- Two of these side plates hold the rope sheave at the end of a crane arm. Datum: the sheave's axle, x outward, z up.
- Arm: a 76.2 mm square tube that ends at x = −105, its top at z = 23. The cheeks lie on its sides.
- Sheave: Ø112 on an M12 bolt. The rope arrives level at z = 50 and leaves straight down at x = 50.
- Two guard bars on M10 bolts keep the rope in its groove, at (4, 72) and (72, 5).
- A tab 30 mm wide spans the cheeks at (97, 62) and carries a cable socket. The cable bends over it up to z = 110 and should be shielded.
- Rope pull up to 1,400 N in each span.
- Indoor use; 240 a year.

The two rope spans load the axle with 1,400 × √2 = 2.0 kN, half of it on each cheek. At the tube's end the cheek is 93 mm deep, and the downward 700 N at 105 mm bends it to about 8 MPa in 6.35 mm plate. Plain laser-cut S235 is ample, and it is flat and without a hand, so one part serves both sides.

The tail laps the tube by 80 mm at the tube's full height, so it can be welded all round. From the tube's top the edge ramps up to z = 130, which covers the cable's bend. The front ends at x = 105, past the rope and the outer guard bar. The lower edge steps up to z = −25 beside the sheave.

Axle and bars get close holes, 12.5 and 10.5, so that the bars keep their distance from the sheave's rim.

CAD program (CadQuery, mm):

```python
"""Tip cheek, drawn flat: x from the sheave's axle, y the height above the floor. The axle is at y = 2240, the brief's z = 0."""

import cadquery as cq

ROPE_Z = 2290
T6 = 6.35
CLOSE = {6: 6.2, 8: 8.2, 10: 10.5, 12: 12.5}
JIB_W = 76.2
JIB_TOP = 2263
JIB_BOTTOM = JIB_TOP - JIB_W
SHEAVE_PITCH_D = 100
AXLE_Z = ROPE_Z - SHEAVE_PITCH_D / 2
CHEEK_TAIL = -185
CHEEK_FRONT = 105
CHEEK_CHIN = 2215
CHEEK_TOP = 2370
CHEEK_RAMP = -125
CHEEK_STEP = (-100, -65)
TIP_KEEPERS = ((4, 72), (72, 5))

outline = [
    (CHEEK_TAIL, JIB_BOTTOM), (CHEEK_STEP[0], JIB_BOTTOM), (CHEEK_STEP[1], CHEEK_CHIN), (CHEEK_FRONT, CHEEK_CHIN), (CHEEK_FRONT, CHEEK_TOP),
    (0, CHEEK_TOP), (CHEEK_RAMP, JIB_TOP), (CHEEK_TAIL, JIB_TOP),
]

cheek = (
    cq.Workplane("XY")
    .polyline(outline).close()
    .extrude(T6)
    .edges("|Z").fillet(3)
    .faces(">Z").workplane(origin=(0, AXLE_Z, 0))
    .hole(CLOSE[12])
    .pushPoints(TIP_KEEPERS)
    .hole(CLOSE[10])
)

result = cheek
```
